In this quadcopter four arms are clamped between two plates. The upper one, to be designed here, also carries the flight boards and forms the tail's floor. Datum: frame centre, x forward, mm.

- Press nuts for the M3 clamp screws, seated from above at (±19.3, ±20.4) and (±12.2, ±6.1): flange 6.3 across, knurl 4.6 across and 2 long.
- Board screws, M3: (±15.25, ±15.25).
- Video transmitter, M2: (-40, ±10) and (-60, ±10).
- Roof posts, M3, screwed from below: (-26, ±14) and (-73, ±13.4).
- Leads are tied down with 2.5 mm cable ties near the clamp and at the tail end.
- Two posts of the nose stand at (32, ±11.8), 5 across; stay behind them.
- Worst load: a hard landing levers one arm up against the plate's edge, just outside an outer clamp screw, with about 210 N.
- Low mass matters. Yearly need: 3,000.

The clamp sets the thickness. The front lobes are the narrower ones: each reaches 4.8 mm past its outer screw and is 9.9 mm wide there, less a 4.5 mm nut hole. In 3 mm sheet the remaining modulus is 8 mm³, so 210 N gives 210 x 4.8/8 = 126 MPa. Carbon-epoxy twill has its 600 MPa only along the fibres. These run along the body, and the lobes stand at about 45° to them. There the sheet's shear strength of about 90 MPa sets the limit, at 2 x 90 = 180 MPa. That carries the 126 MPa with a factor of 1.4, and on this slant the weave gives a little before it breaks, which evens out the peak at the hole's edge. The sheet keeps the mass low, and a flat plate can be drilled and routed without tooling.

The nut holes are the delicate feature, with only 2.3 mm of sheet outside them. I mill them to 4.5 mm for the 4.6 mm knurl, so that only the tips of the teeth bite and the lobe isn't wedged open. The flange on the top face takes the screw's pull.

Behind the clamp the plate narrows to a tail floor. Triangular windows lighten it and leave crossing ribs between the transmitter's holes. Cable tie slots of 3.4 x 1.6 mm sit in pairs at the front lobes and the tail end. M3 holes are 3.2 mm and M2 holes 2.2 mm.

The model, in build123d:

```python
"""Upper plate."""

import math
from build123d import *

UPPER_T = 3
M3_CLEAR = 3.2
M2_CLEAR = 2.2
NUT_HOLE_D = 4.5  # finish-milled and chamfered, but drawn sharp; only the tips of the knurl bite, so the lobes are not wedged open
DIAGONAL, MOTOR_BEARING = 220, 50  # degrees from the nose
MOTOR = (DIAGONAL / 2 * math.cos(math.radians(MOTOR_BEARING)), DIAGONAL / 2 * math.sin(math.radians(MOTOR_BEARING)))
ARM_ANGLE = 51.2  # of the shank, from the nose
ARM_PLANE = Plane(origin=MOTOR).rotated((0, 0, ARM_ANGLE))  # the front left arm: origin on the motor axis, X outward


def on_frame(x, y):
    """A point of the front left arm, in the frame's plan."""
    return tuple(ARM_PLANE.from_local_coords((x, y)))[:2]


def both_sides(*points):
    return [(x, side * y) for x, y in points for side in (1, -1)]


def four_ways(*points):
    return both_sides(*[(end * x, y) for x, y in points for end in (1, -1)])


def flipped(corners):
    return [(x, -y, r) for x, y, r in reversed(corners)]


def whole(half):
    """The left half of an outline, front to rear, closed by its mirror image."""
    return half + flipped([corner for corner in half if corner[1]])


CORNERS = [(1, 1), (1, -1), (-1, -1), (-1, 1)]  # front left, front right, rear right, rear left
OUTER_BOLT, INNER_BOLT = (-82, 0), (-97.6, -3.4)  # on the front left arm, from its motor axis
CLAMP_BOLTS = [(end * x, side * y) for end, side in CORNERS for x, y in (on_frame(*OUTER_BOLT), on_frame(*INNER_BOLT))]
STACK_PITCH = 30.5  # flight controller and speed controller: 30.5 x 30.5, M3
STACK_HOLES = four_ways((STACK_PITCH / 2, STACK_PITCH / 2))
VIDEO_X, VIDEO_PITCH = -50, 20  # video transmitter: 20 x 20, M2
VIDEO_HOLES = both_sides(*[(VIDEO_X + end * VIDEO_PITCH / 2, VIDEO_PITCH / 2) for end in (1, -1)])
SHORT_POSTS = both_sides((-26, 14), (-73, 13.4))
TIE_SLOT_L, TIE_SLOT_W = 3.4, 1.6  # for 2.5 mm cable ties
UPPER_OUTLINE = whole([(15.5, 0, 4), (28.4, 29.6, 4.5), (0, 16.5, 33), (-19.5, 26.3, 3), (-34, 14.7, 28), (-63, 14.7, 12), (-70.5, 18, 4), (-76.3, 17.7, 3),
                       (-77, 4.5, 1.5), (-72.8, 0, 2.5)])
TAIL_SIDE_WINDOW = [(-56.5, 8.6, 1), (-48.3, 2.8, 1), (-39.5, 8.6, 1)]
UPPER_WINDOWS = [whole([(-48, 0, 1), (-66, 7.7, 1.5), (-69, 0, 12)]), whole([(-23, 0, 1.5), (-33.7, 9.5, 1.5)]), TAIL_SIDE_WINDOW, flipped(TAIL_SIDE_WINDOW)]
UPPER_TIES = [(-74.5, 6.3, 90), (8.3, 18.3, 20)]  # x, y, angle


def profile(corners):
    """A sketch with the given corners, each rounded by its own radius."""
    with BuildSketch() as sketch:
        Polygon(*[(x, y) for x, y, _ in corners], align=None)
        for x, y, radius in corners:
            if radius:
                fillet(sketch.vertices().sort_by_distance((x, y, 0))[0], radius)
    return sketch.sketch


def tie_slots(ties):
    """Tie slots of both sides: centre x, centre y, angle."""
    return [(x, side * y, side * angle) for x, y, angle in ties for side in (1, -1)]


def tie_places(ties):
    return [Location((x, y, 0), angle) for x, y, angle in tie_slots(ties)]


UP = (0, 0, 1)

with BuildPart() as plate:
    extrude(profile(UPPER_OUTLINE), UPPER_T, dir=UP)
    for window in UPPER_WINDOWS:
        extrude(profile(window), UPPER_T, dir=UP, mode=Mode.SUBTRACT)
    with BuildSketch():
        with Locations(*tie_places(UPPER_TIES)):
            SlotOverall(TIE_SLOT_L, TIE_SLOT_W)
    extrude(amount=UPPER_T, mode=Mode.SUBTRACT)
    with Locations(*CLAMP_BOLTS):
        Hole(NUT_HOLE_D / 2)
    with Locations(*STACK_HOLES, *SHORT_POSTS):
        Hole(M3_CLEAR / 2)
    with Locations(*VIDEO_HOLES):
        Hole(M2_CLEAR / 2)

result = plate.part
```
